Halfway up the stand of a small bench-top engine, two pairs of posts meet, and we need the piece that joins them. Measure from its middle, along its length.

The lower posts end at ±17.5 mm with M3 studs 6 mm long, and take M3 nuts 2.4 mm high and 5.5 mm across flats. The upper posts, 4.7 mm across flats, stand at ±7.5 mm and are held by M3 x 6 screws from below. A motor lies underneath, its crown 0.6 mm below the plane where the lower posts end, so nothing may hang down in the middle.

It carries 3 N of weight acting up to 10 mm off the middle, plus a 5 N finger push along its length, 29 mm above its top. Indoor use; 3,000 a year.

A flat strip does this job, since the motor leaves no room for ribs below. It is stainless 304, 1.9 mm thick, laser-cut and tumbled, 42.5 x 10 mm with 3 mm corners.

Four 3.4 mm holes lie in one row at ±7.5 and ±17.5 mm. Nut and deck take 4.3 mm of the 6 mm stud. The least metal round a hole is 2.05 mm, at the ends, just over the sheet's thickness, so it cuts cleanly.

The push and the offset weight make 5 × 29 + 3 × 10 = 175 N·mm. The lower posts answer with 175/35 = 5 N, plus 1.5 N of weight, at a 10 mm lever: 65 N·mm. At the upper hole the section is 6.6 × 1.9²/6 = 4.0 mm³, so the stress is about 16 MPa, far below yield.

The model, in OpenSCAD:

```openscad
// Deck.

$fn = 96;

clear_3 = 3.4;
plate_t = 1.9;
lower_pitch = 35;
upper_pitch = 15;
deck_l = 42.5;
deck_r = 3;
deck_w = 10;

eps = 0.01;

function pair(pitch, middle = 0) = [middle - pitch / 2, middle + pitch / 2];

deck_holes = [for (x = concat(pair(lower_pitch), pair(upper_pitch))) [x, 0]];

module deck() {
    difference() {
        linear_extrude(plate_t)
            offset(r = deck_r)
                square([deck_l - 2 * deck_r, deck_w - 2 * deck_r], center = true);

        for (p = deck_holes)
            translate([p[0], p[1], -eps])
                cylinder(d = clear_3, h = plate_t + 2 * eps);
    }
}

deck();
```
